- Drives a light floor cleaner over hard floors. At a wall it has to slip, so that the swivelling drive can turn away.
- Datum: the wheel's middle plane, on its axis.
- Hub: 4.5 mm wide, 13.0 mm across in the middle and 12.3 mm at the sides. No glue.
- The axle is 8.5 mm above the floor. Both wheels are pressed on it and turn together. The two wheels' middles are 25.5 mm apart, and the drive turns about the point midway between them.
- Normal load is 0.8 N per tyre. In open running a tyre must pass on up to 0.3 N; at a wall it should slip below 0.7 N.
- Occasional load: 25 N, from a hand on the cleaner.
- Room: 18.6 mm fore and aft.
- Dust, smooth tiles and wood.
- 400,000 a year.

Grip has a ceiling here as well as a floor. At 0.8 N of load, 0.3 N needs a friction of about 0.4, and slipping below 0.7 N allows no more than 0.87. Soft rubber can exceed that. A hard TPE of 80 Shore A should stay at 0.8 or less, to be tested on real floors, and it is moulded as quickly as any plastic.

The tread is crowned: as moulded, 16.7 mm across in the middle and 14.7 at the sides. It touches the floor near its middle plane, so the wheels really work 25.5 mm apart. Fixed on one axle, they can't differ in speed and so must scrub as the drive turns: in a quarter turn they slide at least 40 mm between them. Wear belongs in the test on real floors too.

The bore is 12.5 mm in the middle, 0.5 less than the hub, so the tyre sits 4% stretched. It follows the hub's ridge down to 11.8 mm at the sides, and that shape keeps it from walking off without glue. The material is 2.1 mm thick in the middle and 1.45 at the edges, and can be stripped off the mould's core.

The tyre is moulded smaller than it runs. Stretched on the hub, its tread grows from 16.7 to about 17.1 mm; the normal load flattens it by less than 0.1, so the axle stands at its 8.5 mm to within 0.1. A tread moulded at 17 mm would grow to about 17.4 and lift the axle 0.1 to 0.2 mm too high.

The part in build123d (millimetres):

```python
"""Tyre. Crowned, of a hard TPE (80 Shore A) that should grip with 0.8 at most and so slip at a wall; drawn as moulded, before it is stretched over the hub's ridge."""

from build123d import *

WHEEL_D = 16.7  # as moulded; about 17.1 on the hub
WHEEL_W = 4.5
RIM_D = 13
RIM_RIDGE = 0.35
TYRE_STRETCH = 0.5  # on its bore

half, seat = WHEEL_W / 2, (RIM_D - TYRE_STRETCH) / 2
with BuildPart() as tyre:
    with BuildSketch(Plane.XZ):
        with BuildLine():
            Polyline((WHEEL_D / 2 - 1, half), (seat - RIM_RIDGE, half), (seat, 0), (seat - RIM_RIDGE, -half), (WHEEL_D / 2 - 1, -half))
            ThreePointArc((WHEEL_D / 2 - 1, -half), (WHEEL_D / 2, 0), (WHEEL_D / 2 - 1, half))
        make_face()
    revolve(axis=Axis.Z)

result = tyre.part
```
